A thumb steers a toy drone through two sticks on its remote. This part goes on each stick's lever and also closes the window round it. All heights are from the stick's pivot.
- Lever: 4 mm round with two flats 3 mm apart, from 8 to 15 mm.
- It tilts 25 degrees each way about two crossed axes.
- Window: 21 mm square with R5.5 corners, through a case top that lies between 8.7 and 9.6 mm.
- The case's front is lowered over the finished stick.
- The stick's frame reaches 3.5 mm high under the window, and stands on a circuit board 7 mm below the pivot.
- The window should look closed at full tilt on either axis.
- It stays on when the thumb pulls, with no loose fixing for a child to find.
- The mould may have two slides. 200,000 a year.

The window must stay covered while the stick moves, and a dome centred on the pivot does that without changing its gap. Its radius is 12.9 mm. The nearest edge of the window lies √(10.5² + 8.7²) = 13.6 mm from the pivot, so about 0.75 mm stays free.

The dome runs down to 80 degrees from the top. At 25 degrees of tilt its raised rim is at 55 degrees, or 10.6 mm out, just beyond the window's 10.5 mm. That covers the middle of the side, but with R5.5 the corners beside it open by 1 to 2 mm. With both axes at full tilt, the far corner opens by about 3 mm. A skirt long enough to cover that would strike the circuit board on the side that tilts down. So with R5.5 the window does not look closed at full tilt on one axis, as it should, and this stays a miss until the case's front is changed. Its designer is asked to give the window R9 corners in place of R5.5. Seen from above, the slit on one axis is then widest 4.4 mm from the middle of the side, where the rim is 9.85 mm out and the window's edge 10.02 mm. That is under 0.2 mm, so the window would look closed. With both axes at full tilt the far corner still opens by about 2 mm, and the waist clears the near one by about 0.5 mm.

The knob is 18 mm across, so the case's front passes over it, and has a dish 1 mm deep for the thumb. The socket is 0.06 mm tight on the lever's round and 0.04 mm on its flats. If it works loose, the dome is too wide to leave the window.

It is moulded in red ABS. Two slides form the waist between knob and dome. Under the dome the stem is 6.14 mm across at its root and 6.0 mm at its lower end, which gives about 1 degree of draft. With 6.2 mm at the lower end it would lean the wrong way, and the core would drag on it.

The model, in CadQuery:

```python
"""Stick cap."""

import math
import cadquery as cq

DRAFT = 0.7
PIVOT_Z = 31
DOME_R = 12.9
KNOB_D = 18
KNOB_Z = 54


def tan(degrees):
    return math.tan(math.radians(degrees))


def polar(r, degrees):
    return r * math.cos(math.radians(degrees)), r * math.sin(math.radians(degrees))


def post(x, y, d, z0, z1, draft=DRAFT):
    """A round boss or pin of diameter d at z0 that widens toward z1."""
    high = abs(z1 - z0)
    return cq.Solid.makeCone(
        d / 2, d / 2 + high * tan(draft), high, cq.Vector(x, y, z0), cq.Vector(0, 0, z1 - z0)
    )


LEVER = (4, 3, 8, 15)  # the stick unit's lever: diameter, across its flats, from and to, above the pivot
DOME_SWEEP, STEM_R = 80, 3.2

d, flats, start, end = LEVER
top, r = KNOB_Z - PIVOT_Z, KNOB_D / 2
dish_r = ((r - 1.4) ** 2 + 1) / 2  # the thumb dish is 1 deep


def dome(radius, angle):
    return polar(radius, 90 - angle)


outer = [dome(DOME_R, a) for a in (DOME_SWEEP, 45, 14)]
inner = [dome(DOME_R - 1.2, a) for a in (15.2, 45, math.degrees(math.acos(outer[0][1] / (DOME_R - 1.2))))]

cap = (
    cq.Workplane("XZ")
    .moveTo(0, start)
    .lineTo(STEM_R - 0.2, start)
    .lineTo(*inner[0])  # the stem narrows downward, so the core draws off
    .threePointArc(inner[1], inner[2])
    .lineTo(*outer[0])
    .threePointArc(outer[1], outer[2])
    .lineTo(STEM_R, top - 4.4)
    .lineTo(r - 1, top - 2.6)
    .threePointArc((r, top - 1.3), (r - 1.4, top))
    .radiusArc((0, top - 1), dish_r)
    .close()
    .revolve(360, (0, 0), (0, 1))
)

socket = (
    cq.Workplane("XY", origin=(0, 0, start))
    .circle(d / 2 - 0.03)
    .extrude(end - start)
    .intersect(
        cq.Workplane("XY", origin=(0, 0, start))
        .rect(flats - 0.04, d)
        .extrude(end - start)
    )
)

result = (
    cap.cut(socket)
    .cut(cq.Workplane(obj=post(0, 0, 2.4, top - 2.8, end - 1)))
    .cut(cq.Workplane(obj=post(0, 0, 2.8, start + 0.6, start, 50)))
)
```
